The hollow upper arm of an industrial robot has an opening at its elbow end, through which the joint's screws and a grease outlet are reached. It needs a closure that a fitter can take off.

- The opening is 216 mm wide and 224 mm long, in a flat cast face about 258 mm across.
- Six M6 threads, 11 mm deep, lie on a 240 mm circle about the opening's centre, the first at 30° and the rest every 60°.
- Keep within the 258 mm face.
- It keeps rubber dust and fingers out. Grease is held by a separate plug, so no seal is needed.
- It carries no working load, only knocks in handling.
- Indoor factory air, some grease.
- 100 a year.

This is a dust cover without pressure or working load, so a flat disc is enough. It is laser-cut from 3 mm mild steel S235 and painted against the damp and grease of a factory. There are no bends and no tooling.

The disc is 256 mm across, which covers the opening by at least 16 mm and stays inside the cast face. Six 6.6 mm holes on the 240 mm circle match the M6 threads and leave 4.7 mm of metal to the edge.

An M6 × 12 screw passes through 3 mm of lid and has 9 mm left for the thread, so it doesn't reach the bottom at 11 mm. The lid weighs about 1.2 kg, and one person can hold it while starting the screws.

CAD program (CadQuery, mm):

```python
"""Arm lid."""

import cadquery as cq

LID_T = 3
LID_OPENINGS = (250, 216)
LID_SIZES, LID_CIRCLES = [d + 40 for d in LID_OPENINGS], [d + 24 for d in LID_OPENINGS]

result = (
    cq.Workplane("XY")
    .circle(LID_SIZES[1] / 2)
    .extrude(LID_T)
    .faces(">Z")
    .workplane(origin=(0, 0, LID_T))
    .polarArray(LID_CIRCLES[1] / 2, 30, 360, 6)
    .hole(6.6)
)
```
